This pin is the pivot for a shoe that holds a copper tube in a hand bender. Datum: underside of the steel bar that the pin stands in.

- Bar: 6 mm thick, reamed hole of 10 mm; the pin must not turn or work loose in it.
- Shoe: sits on the bar, bore 10.2 mm. The floor of the dish in its top is 33.4 mm above the datum, and the dish is 21 mm across. The shoe must swivel freely and not lift off.
- Load: 2.1 kN sideways, 21.5 mm above the datum.
- Below the bar a DIN 6799 clip, size 9 and 1.1 mm thick, secures the pin.
- Used outdoors. 8,000 a year.

A headed pin in this number is a bolt maker's job: cold headed from 23MnB4, tempered to class 10.9, ground and blackened.

The journal is ground to 10.03 mm over its whole length. That gives a 0.03 mm press fit in the bar and 0.17 mm of play in the shoe, with no step where the bending is greatest. At the bar's top face the load acts on a 15.5 mm arm: 2,120 × 15.5/99 = 330 MPa, against a yield of 940.

The head's underside stands 34 mm up, so the shoe keeps 0.6 mm of end play. The head is 12 mm round and 4.5 mm high, trimmed to six flats 11.3 mm apart, still wider than the shoe's bore. The clip's groove is 9 mm in diameter and starts level with the bar's underside. A chamfered tail of 3.5 mm leads the pin into the hole.

The part in CadQuery (millimetres):

```python
"""Shoe pin."""

import cadquery as cq

JOURNAL_D = 10.03
JOURNAL_LENGTH = 34
HEAD_D, HEAD_FLATS, HEAD_HIGH = 12, 11.3, 4.5
CLIP_GROOVE = 9
CLIP_THICK = 1.1
PIN_TAIL = 3.5


def shoe_pin_profile(d=JOURNAL_D):
    """Radius and height from tip to head; the crossbar's underside is at 0."""
    journal, head, top = d / 2, HEAD_D / 2, JOURNAL_LENGTH + HEAD_HIGH
    return [(0, -PIN_TAIL), (journal - 0.4, -PIN_TAIL), (journal, 1 - PIN_TAIL), (journal, JOURNAL_LENGTH),
            (head, JOURNAL_LENGTH), (head, top - 0.5), (head - 0.5, top), (0, top)]


pin = cq.Workplane("XZ").polyline(shoe_pin_profile()).close().revolve(360, (0, 0), (0, 1))
clip_groove = cq.Workplane("XY").circle(HEAD_D / 2).circle(CLIP_GROOVE / 2).extrude(-(CLIP_THICK + 0.05))
flats = (
    cq.Workplane("XY")
    .polygon(6, HEAD_FLATS, circumscribed=True)
    .extrude(JOURNAL_LENGTH + HEAD_HIGH, both=True)
    .rotate((0, 0, 0), (0, 0, 1), 30)
)

result = pin.cut(clip_groove).intersect(flats)
```
